Five charge lights show on the front of a sealed outdoor battery. Their LEDs sit on a board inside, and this part brings the light out.

Measured from the middle light, and from the housing's inner face:

- Lights in a row at pitch 20 mm.
- The housing is painted sheet, 1.5 mm thick, with 4 mm holes. Outside lies a dark lens, 1.8 mm thick, with 3.7 mm holes; the lights should end flush with it.
- The board's face is 6.5 mm inside. The LEDs need 3 mm of that.
- Board posts, 4.2 mm across, stand at ±55 mm.
- Water from a hose must not enter through the five holes (IP66).
- 40,000 a year.

Five separate pins would mean five small seals. One clear polycarbonate moulding has all five pins on a common back plate, which is bonded to the inside of the housing and closes every hole at once.

The pins are 3.6 mm at the root and taper to 3.48 mm, so they leave the mould and slip through the lens's 3.7 mm holes. Their length is the sheet plus the lens, 1.5 + 1.8 = 3.3 mm, which brings them flush.

The plate is 8 mm high, so a bonding land of 2 mm remains above and below each 4 mm hole. It is 92 mm long and ends almost 7 mm short of the board's posts. At 2 mm thick it leaves 4.5 mm in front of the board, enough for the LEDs.

The tool is polished for clarity. The cost of a shared plate is that some light can stray to the next pin; how much must be seen on samples.

CAD program (FreeCAD, mm):

```python
"""Light guide."""

import FreeCAD as App
import Part
from FreeCAD import Vector

SHEET = 1.5
LENS_T = 1.8
LIGHT_PITCH, LIGHT_D = 20, 3.6
LIGHT_X = [k * LIGHT_PITCH for k in range(5)]
GUIDE_L, GUIDE_H, GUIDE_T = 92, 8, 2

# slot profile on the underside of the guide
r = GUIDE_H / 2
x = GUIDE_L / 2 - r
z = -GUIDE_T
profile = Part.Wire([
    Part.LineSegment(Vector(-x, -r, z), Vector(x, -r, z)).toShape(),
    Part.Arc(Vector(x, -r, z), Vector(x + r, 0, z), Vector(x, r, z)).toShape(),
    Part.LineSegment(Vector(x, r, z), Vector(-x, r, z)).toShape(),
    Part.Arc(Vector(-x, r, z), Vector(-x - r, 0, z), Vector(-x, -r, z)).toShape(),
])
guide = Part.Face(profile).extrude(Vector(0, 0, GUIDE_T))

# light pins, centred along the guide
pins = [
    Part.makeCone(LIGHT_D / 2, LIGHT_D / 2 - 0.06, SHEET + LENS_T,
                  Vector(px - LIGHT_X[-1] / 2, 0, 0))
    for px in LIGHT_X
]

result = guide.multiFuse(pins).removeSplitter()
Part.show(result)
```
